Fixed body of a robot joint. It carries the stator and reducer, bolts to the robot and sheds winding heat into still indoor air. Heights start at its rear rim, in mm.
- Stator: bore 55.5, heights 10.4–33.4, coil ends to 35.5; a 2.5 dowel in its keyway, 27.2 from the axis at 280°, sets its angle. Rotor: 93.8 across, 1–33.4.
- Bearing 35×44×5 at 9.2–14.2.
- Reducer ring, 48.96 across, from 14.2; 27 N m through two 2.5 dowels on a 48.5 circle, at 6.9° and 173.1°.
- Retainer: spigot 48.96; rim 59.9, at 39–43; six M2.5 on 53.5.
- Robot bracket at 43: six M4 on 82, at 0, ±55, ±125, 180°.
- Rear cover: M3 at (±34.2, ±37.8), 3 mm dowels at (0, ±51).
- Side cover, seat at x = −54.25: two M1.6 at y ±5.3, height 32.8; its rails, 13 wide, reach 3.55 in, up to 31.2.
- Three 1.7 leads and the thermistor's 1 mm cable pass out under it at height 35, run down behind it and come back in at the rear rim.
- At most 125 across. 200 a year.

Two hundred a year does not repay a casting tool, so the body is milled from 6061-T6 plate, which also conducts the winding's heat well. The can is 110 mm across with a 96 mm motor room, 1.1 mm clear of the rotor all round.

A central boss holds the stator outside and the reducer inside, with 3.2 mm of wall between the two seats. The bearing seat, ring bore and retainer recess are all bored from the front in one set-up, so they share an axis. A 1.5 mm lip stops the bearing at the rear.

The front wall is 2 mm thick between 5 mm fins. Each M4 hole off the spine gets an 8 mm boss. The holes are flat-bottomed and 6.2 mm deep, which leaves 0.8 mm, so no screw can reach the rotor. Four grooves round the side add cooling surface and leave 3 mm of wall. On the −x side a flat spine takes the side cover, with a pocket for its rails and windows for the leads.

The model, in FreeCAD:

```python
"""Housing. z = 0 on its rear rim; the heights of the side cover, its rails and screws and the upper lead window count from the rear cover's outside, COVER_H lower."""

import FreeCAD as App
import Part
from FreeCAD import Vector
from math import acos, asin, cos, degrees, hypot, radians, sin, sqrt, tan

SLIP = 0.02  # on the diameter, where a part slides home
BOND = 0.04  # on the diameter, for retaining compound
GRIP = 0.02  # a pressed dowel's hole is reamed so much under size, in aluminium
LEAD_IN = 0.3
RELIEF = 0.3  # a shoulder steps back from the bearing ring that it must not touch
M1_6, M2_5, M3, M4 = 1.6, 2.5, 3, 4
CORE = {M1_6: 1.25, M2_5: 2.05, M3: 2.5, M4: 3.3}
DRILL_POINT = 140
REAM_STOCK = 0.2
REAM_RUNOUT = 0.6
MAIN_OD = 44
MAIN_B = 5
MAIN_SHOULDER = 42  # inner edge of a shoulder under the outer ring
MAIN_SEAT = MAIN_OD + SLIP
CAN_D = 110
CAN_EDGE_R = 4
FIN_T, FIN_PITCH, FINS = 2, 8.4, 11
FIN_CORNER_R, FIN_ROOT_R, FIN_TIP_R = 2, 1, 0.5
FIN_FIELD = 120  # the grooves between the fins run out past the rim
SPINE_X = -55.75  # flat face of the spine that holds the side cover
SPINE_W = 2 * FIN_PITCH + FIN_T
SPINE_BLEND_R = 10
HOUSING_H = 43
FRONT_FIN_H, FRONT_HUB_D = 5, 66
CAVITY_D, CAVITY_H = 96, 36
SPINE_H = 37
BOSS_END, BOSS_CHAMFER = 7.7, 1
BOSS_BORE, BOSS_LIP_D, BOSS_LIP_T = 49, 38.5, 1.5
BOSS_SHOULDER_D = 57.5
BOSS_SHOULDER = 33.4
RING_FLOOR = BOSS_END + BOSS_LIP_T + MAIN_B
RETAINER_SEAT_D = 60
GROOVES, GROOVE_W, GROOVE_PITCH, GROOVE_FIRST, GROOVE_ROOT_D = 4, 3.5, 7, 9.5, 102  # square roots
GROOVE_EDGE = 0.4
GROOVE_END_R, GROOVE_END_ANGLE = 12.5, 21  # the grooves run out either side of the spine
MOUNT_PCD, MOUNT_FIN, MOUNT_BOSS_D = 82, 4, 8
MOUNT_THREAD, MOUNT_DEPTH = 5, 6.2  # blind, so that no screw reaches the rotor
RIM_PCD = 102  # cover screws and dowels
RIM_THREAD, RIM_DEPTH = 6, 7
RIM_DOWEL_D = 3
RIM_DOWEL_IN = 5
KEY_DOWEL_D, KEY_DOWEL_L, KEY_DOWEL_PCD = 2.5, 10, 48.5  # they take the pin ring's torque
STATOR_KEY_R, STATOR_KEY_ANGLE, STATOR_KEY_HOLE = 27.2, 280, 2.55  # a third one, under a tooth, turns the stator's leads to their window
COVER_H = 19
POCKET_R = 1.6  # smallest inside corner
SIDE_W, SIDE_T, SIDE_R, SIDE_GAP = 15, 1.5, 2.2, 0.2
SIDE_LOW, SIDE_SHOULDER, SIDE_TOP, SIDE_TOP_W = 5.3, 53.3, 55.2, 7  # the raised middle closes the lead window
SIDE_SCREW_Y = 5.3
SIDE_SCREW_HIGH = 51.8
SIDE_THREAD, SIDE_DEPTH = 3.9, 4.5
RAIL_W, RAIL_H, RAIL_TOP = 13, 3.55, 50.2
CHANNEL_W = 10.4
LEAD_WAY_W, LEAD_WINDOW_LOW, LEAD_WINDOW_TOP, LEAD_NOTCH_H = 6.8, 49.5, 54.9, 2.8
RATIO = 12
ROLLERS = RATIO + 1
FIRST_ROLLER = 270
RETAINER_T = 4
RETAINER_SCREWS = 6
RETAINER_PCD = 53.5
RETAINER_THREAD = 4.4
RETAINER_DEPTH = 5.1
STATOR_BORE = 55.5
Z_HOUSING = COVER_H
SIDE_SEAT_X = SPINE_X + SIDE_T
LEAD_FLOOR_X = SIDE_SEAT_X + RAIL_H + SIDE_GAP
ORIGIN, X_AXIS, Z_AXIS = Vector(0, 0, 0), Vector(1, 0, 0), Vector(0, 0, 1)


def polar(r, angle):
    return r * cos(radians(angle)), r * sin(radians(angle))


def circle_of(pcd, count, start=0):
    return [polar(pcd / 2, start + 360 * k / count) for k in range(count)]


def four_on(pcd, y):
    """The four points of a circle that lie y from the x axis."""
    x = sqrt((pcd / 2) ** 2 - y**2)
    return [(x, y), (-x, y), (-x, -y), (x, -y)]


def groove_y(row):
    """The middle of a groove between two fins, counted from the axis."""
    return (row - 0.5) * FIN_PITCH


MOUNT_HOLES = circle_of(MOUNT_PCD, 2) + four_on(MOUNT_PCD, MOUNT_FIN * FIN_PITCH)
RIM_SCREWS = four_on(RIM_PCD, groove_y(5))
RIM_DOWELS = circle_of(RIM_PCD, 2, 90)
KEY_DOWEL_ANGLES = [FIRST_ROLLER + k * 360 / ROLLERS for k in (3.5, 9.5)]
KEY_DOWELS = [polar(KEY_DOWEL_PCD / 2, a) for a in KEY_DOWEL_ANGLES]
STATOR_KEY = polar(STATOR_KEY_R, STATOR_KEY_ANGLE)
RETAINER_HOLES = circle_of(RETAINER_PCD, RETAINER_SCREWS)


def upright_face(points):
    """A polygon of (x, z) corners in the XZ plane."""
    corners = [Vector(x, 0, z) for x, z in points]
    return Part.Face(Part.makePolygon(corners + corners[:1]))


def turned(points):
    """Revolves (diameter, z) or (diameter, z, chamfer) corners about the z axis."""
    return upright_face([(d / 2, z) for d, z in chamfered(points)]).revolve(ORIGIN, Z_AXIS, 360)


def chamfered(points):
    """The same corners, each chamfer written out as two."""
    out = []
    for k, (d, z, *size) in enumerate(points):
        if not size:
            out.append((d, z))
            continue
        for other in (points[k - 1], points[(k + 1) % len(points)]):
            step = size[0] / hypot((other[0] - d) / 2, other[1] - z)
            out.append((d + (other[0] - d) * step, z + (other[1] - z) * step))
    return out


def blind_hole(d, depth, core, core_depth, mouth=0.2, point=DRILL_POINT):
    """What a tapped or reamed hole takes away, from z = 0 down."""
    tip = core_depth + core / 2 / tan(radians(point / 2))
    return turned([(0, 0), (d + 2 * mouth, 0), (d, -mouth), (d, -depth), (core, -depth), (core, -core_depth), (0, -round(tip, 3))])


def tapped(size, thread, depth, **words):
    return blind_hole(size, thread, CORE[size], depth, **words)


def reamed(d, depth, **words):
    return blind_hole(d, depth, round(d - REAM_STOCK, 1), depth + REAM_RUNOUT, **words)


def drilled(d, depth):
    tip = depth + d / 2 / tan(radians(DRILL_POINT / 2))
    return turned([(0, 0), (d + 2 * LEAD_IN, 0), (d, -LEAD_IN), (d, -depth), (0, -round(tip, 3))])


def from_front(places, z):
    return [App.Placement(Vector(x, y, z), App.Rotation()) for x, y in places]


def from_rear(places, z):
    return [App.Placement(Vector(x, y, z), App.Rotation(X_AXIS, 180)) for x, y in places]


def from_side(heights, x):
    out = App.Rotation(Z_AXIS, Vector(-1, 0, 0))
    return [App.Placement(Vector(x, y, z), out) for z in heights for y in (-SIDE_SCREW_Y, SIDE_SCREW_Y)]


def can_outline():
    """The can's circle with the flat spine blended into it."""
    r, reach = CAN_D / 2, hypot(SPINE_X, SPINE_W / 2)
    centre = r + SPINE_BLEND_R
    angle = degrees(asin(SPINE_W / 2 / reach) + acos((centre**2 + reach**2 - SPINE_BLEND_R**2) / (2 * centre * reach)))
    upper, lower = Vector(*polar(r, 180 - angle), 0), Vector(*polar(r, 180 + angle), 0)
    high, low = Vector(SPINE_X, SPINE_W / 2, 0), Vector(SPINE_X, -SPINE_W / 2, 0)
    blend = Vector(*polar(centre, 180 - angle), 0)
    middle = blend + ((upper - blend) + (high - blend)).normalize() * SPINE_BLEND_R
    return Part.Face(Part.Wire([
        Part.Arc(lower, Vector(r, 0, 0), upper).toShape(),
        Part.Arc(upper, middle, high).toShape(),
        Part.LineSegment(high, low).toShape(),
        Part.Arc(low, Vector(middle.x, -middle.y, 0), lower).toShape(),
    ]))


def edges_at(shape, z):
    """The edges whose middle lies at height z."""
    return [e for e in shape.Edges if abs(e.CenterOfMass.z - z) < 1e-3]


def fin_grooves(hub_d, spine_to, depth, bosses=()):
    """The grooves between the straight fins of one face, less its hub, its spine and its bosses."""
    half = FIN_FIELD / 2
    field = Part.makeBox(FIN_FIELD, FIN_FIELD, depth, Vector(-half, -half, 0))
    kept = [Part.makeBox(FIN_FIELD, FIN_T, depth, Vector(-half, (k - FINS // 2) * FIN_PITCH - FIN_T / 2, 0)) for k in range(FINS)]
    kept.append(Part.makeCylinder(hub_d / 2, depth))
    kept.append(Part.makeBox(FIN_FIELD, SPINE_W, depth, Vector(spine_to - FIN_FIELD, -SPINE_W / 2, 0)))
    kept += [Part.makeCylinder(MOUNT_BOSS_D / 2, depth, Vector(x, y, 0)) for x, y in bosses]
    grooves = field.cut(kept).removeSplitter()
    return [g.makeFillet(FIN_CORNER_R, edges_at(g, depth / 2)) for g in grooves.Solids]


def finned_blank(grooves, height, roots):
    """An oversize plate from z = 0 to height, grooved from its top to roots."""
    side = FIN_FIELD + 10
    blank = Part.makeBox(side, side, height, Vector(-side / 2, -side / 2, 0))
    blank = blank.cut([g.translated(Vector(0, 0, roots)) for g in grooves])
    blank = blank.makeFillet(FIN_ROOT_R, edges_at(blank, roots))
    inside = FIN_FIELD / 2 + 1
    tips = [e for e in edges_at(blank, height) if max(abs(e.CenterOfMass.x), abs(e.CenterOfMass.y)) < inside]
    return blank.makeFillet(FIN_TIP_R, tips)


def rounded(points, r, gap=0):
    """A convex outline of (y, z) corners in the YZ plane, rounded by r and then widened by gap."""
    corners = [Vector(0, y, z) for y, z in points]
    count = len(corners)
    arcs = []
    for k, corner in enumerate(corners):
        before = (corner - corners[k - 1]).normalize().cross(X_AXIS)
        after = (corners[(k + 1) % count] - corner).normalize().cross(X_AXIS)
        centre = corner - (before + after) * (r / (1 + before.dot(after)))
        middle = (before + after).normalize()
        arcs.append([centre + way * (r + gap) for way in (before, middle, after)])
    edges = []
    for k, arc in enumerate(arcs):
        edges.append(Part.Arc(*arc).toShape())
        edges.append(Part.LineSegment(arc[2], arcs[(k + 1) % count][0]).toShape())
    return Part.Face(Part.Wire(edges))


def side_outline(gap=0):
    """The side cover, seen from outside."""
    half = [(SIDE_W / 2, SIDE_LOW), (SIDE_W / 2, SIDE_SHOULDER), (SIDE_TOP_W / 2, SIDE_TOP)]
    return rounded(half + [(-y, z) for y, z in reversed(half)], SIDE_R, gap)


def upright_slot(width, low, top, r=POCKET_R):
    return rounded([(width / 2, low), (width / 2, top), (-width / 2, top), (-width / 2, low)], r)


def rail_pocket():
    return upright_slot(RAIL_W + 2 * SIDE_GAP, Z_HOUSING - 5, RAIL_TOP + SIDE_GAP)


def lead_windows():
    return [upright_slot(LEAD_WAY_W, LEAD_WINDOW_LOW, LEAD_WINDOW_TOP), upright_slot(CHANNEL_W, Z_HOUSING - 5, Z_HOUSING + LEAD_NOTCH_H)]


def side_pocket(outline, x, depth):
    """Runs an outline from x out through the spine."""
    return outline.translated(Vector(x, 0, -Z_HOUSING)).extrude(Vector(-depth, 0, 0))


def side_groove():
    """One cooling groove round the housing, from z = 0 up."""
    root, top, edge = GROOVE_ROOT_D / 2, CAN_D / 2, GROOVE_EDGE
    half = [(root, 0), (top - edge, 0), (top + edge, -2 * edge)]
    section = upright_face(half + [(r, GROOVE_W - z) for r, z in reversed(half)])
    groove = section.revolve(ORIGIN, Z_AXIS, 360 - 2 * GROOVE_END_ANGLE).rotated(ORIGIN, Z_AXIS, 180 + GROOVE_END_ANGLE)
    ends = [Part.makeCylinder(GROOVE_END_R, GROOVE_W, Vector(*polar(root + GROOVE_END_R, 180 + a), 0)) for a in (-GROOVE_END_ANGLE, GROOVE_END_ANGLE)]
    return groove.fuse(ends).removeSplitter()


seat = HOUSING_H - RETAINER_T
lip = BOSS_END + BOSS_LIP_T
can = Part.makeCylinder(CAN_D / 2, HOUSING_H)
can = can.makeFillet(CAN_EDGE_R, edges_at(can, HOUSING_H))
can = can.fuse(can_outline().extrude(Vector(0, 0, SPINE_H))).removeSplitter()

front_grooves = fin_grooves(FRONT_HUB_D, 0, FRONT_FIN_H, MOUNT_HOLES)
housing = finned_blank(front_grooves, HOUSING_H, HOUSING_H - FRONT_FIN_H).common(can)
# motor room, with the stator's seat and shoulder on the boss
housing = housing.cut(turned([
    (0, 0), (CAVITY_D + 2 * LEAD_IN, 0), (CAVITY_D, LEAD_IN), (CAVITY_D, CAVITY_H), (BOSS_SHOULDER_D, CAVITY_H), (BOSS_SHOULDER_D, BOSS_SHOULDER),
    (STATOR_BORE - BOND, BOSS_SHOULDER), (STATOR_BORE - BOND, BOSS_END, BOSS_CHAMFER), (0, BOSS_END)]))
# reducer bore: bearing seat, pin ring seat, retainer recess
housing = housing.cut(turned([
    (0, 0), (BOSS_LIP_D, 0), (BOSS_LIP_D, lip - RELIEF), (MAIN_SHOULDER, lip - RELIEF), (MAIN_SHOULDER, lip), (MAIN_SEAT, lip), (MAIN_SEAT, RING_FLOOR, LEAD_IN),
    (BOSS_BORE, RING_FLOOR), (BOSS_BORE, seat, LEAD_IN), (RETAINER_SEAT_D, seat), (RETAINER_SEAT_D, HOUSING_H - LEAD_IN),
    (RETAINER_SEAT_D + 2 * LEAD_IN, HOUSING_H), (0, HOUSING_H)]))
groove = side_groove()
housing = housing.cut([groove.translated(Vector(0, 0, GROOVE_FIRST + k * GROOVE_PITCH)) for k in range(GROOVES)])
# the side cover's recess and the way of the leads
housing = housing.cut(side_pocket(side_outline(SIDE_GAP), SIDE_SEAT_X, 5))
housing = housing.cut(side_pocket(rail_pocket(), LEAD_FLOOR_X, 8))
for window in lead_windows():
    housing = housing.cut(side_pocket(window, 1 - CAVITY_D / 2, 10))
housing = housing.removeSplitter()
for places, hole in [
    (from_front(MOUNT_HOLES, HOUSING_H), tapped(M4, MOUNT_THREAD, MOUNT_DEPTH, point=180)),
    (from_front(RETAINER_HOLES, seat), tapped(M2_5, RETAINER_THREAD, RETAINER_DEPTH)),
    (from_rear(RIM_SCREWS, 0), tapped(M3, RIM_THREAD, RIM_DEPTH)),
    (from_rear(RIM_DOWELS, 0), reamed(RIM_DOWEL_D - GRIP, RIM_DOWEL_IN)),
    (from_rear(KEY_DOWELS, BOSS_END), reamed(KEY_DOWEL_D - GRIP, KEY_DOWEL_L)),
    (from_rear([STATOR_KEY], BOSS_END), drilled(STATOR_KEY_HOLE, KEY_DOWEL_L)),
    (from_side([SIDE_SCREW_HIGH - Z_HOUSING], SIDE_SEAT_X), tapped(M1_6, SIDE_THREAD, SIDE_DEPTH, mouth=0.1)),
]:
    housing = housing.cut([hole.transformed(place.toMatrix()) for place in places])

result = housing.removeSplitter()
Part.show(result)
```
